At a robot's elbow, a reducer is bolted to its housing through a flange 160 mm across and 29 mm thick, with twelve 6.6 mm holes on a 142 mm circle, the first at 15 degrees. This piece lies on that flange and hides the M6 screw heads from dirt and knocks, while passing on their clamping force of about 13 kN each. Taking the flange's outer face as zero, the reducer's round body, 124 mm across, stands 24 mm out, and the turning hub of the upper arm, 168 mm across, begins at 26 mm. The hub has a zero mark on its rim, which needs a partner at 140 degrees. Coolant spray reaches the joint. Yearly need: 600.

I turn the ring from 6061-T6, which is light and strong enough for the screws. Its bore is 124.1 mm, so it centres itself on the reducer's body. Its 168 mm rim continues the line of the hub, and its 24 mm thickness ends level with the body, 2 mm short of the turning face.

Each screw has a 13 mm flat-bottomed seat, 11.6 mm deep. A head with its 1.6 mm washer then lies 4 mm below the face. Under a 12 mm washer the pressure is 13,000 / 79 mm² = 165 MPa, which this alloy carries; a bare M6 head would press on far less area.

A groove 1.6 mm wide and 2 mm deep crosses the rim at 140 degrees as the zero mark. It lies outside the screw seats. The outer edge has a 1 mm chamfer.

Coolant would stain and pit the bare alloy, so the ring is painted. Its bore, underside and screw seats are masked first: paint would use up the 0.05 mm of play round the body, and would creep under the screws' clamping force and let them slacken.

The model, in CadQuery:

```python
"""J3 guard ring."""

import math
import cadquery as cq


def polar(radius, angle):
    return radius * math.cos(math.radians(angle)), radius * math.sin(math.radians(angle))


LEAD_IN = 0.5
CLEARANCE = 6.6
WASHER = (12, 1.6)  # hardened and captive, under reducer screws on aluminium and over slots in it
TICK = 1.587
TICK_DEEP = 2

flange_thick = 29
body = 124
nose_end = 53
case_circle, case_count = 142, 12
case_size = 6
guard = 168
J3_MARK_ANGLE = 140

guard_thick = nose_end - flange_thick
guard_seat = guard_thick - case_size - 4 - WASHER[1]
bore, rim = body / 2 + 0.05, guard / 2

piece = (
    cq.Workplane("XZ")
    .polyline([
        (bore + LEAD_IN, 0),
        (rim - LEAD_IN, 0),
        (rim, LEAD_IN),
        (rim, guard_thick - 1),
        (rim - 1, guard_thick),
        (bore + LEAD_IN, guard_thick),
        (bore, guard_thick - LEAD_IN),
        (bore, LEAD_IN),
    ])
    .close()
    .revolve(360, (0, 0, 0), (0, 1, 0))
)

# zero mark
mark = (
    cq.Workplane("XY", origin=(0, 0, guard_thick - TICK_DEEP))
    .pushPoints([polar(rim + 1, J3_MARK_ANGLE)])
    .slot2D(6 + TICK, TICK, J3_MARK_ANGLE)
    .extrude(TICK_DEEP)
)
piece = piece.cut(mark)

# screws and their seats
result = (
    piece.faces(">Z")
    .workplane(origin=(0, 0, 0))
    .polarArray(case_circle / 2, 180 / case_count, 360, case_count)
    .cboreHole(CLEARANCE, WASHER[0] + 1, guard_thick - guard_seat)
)
```
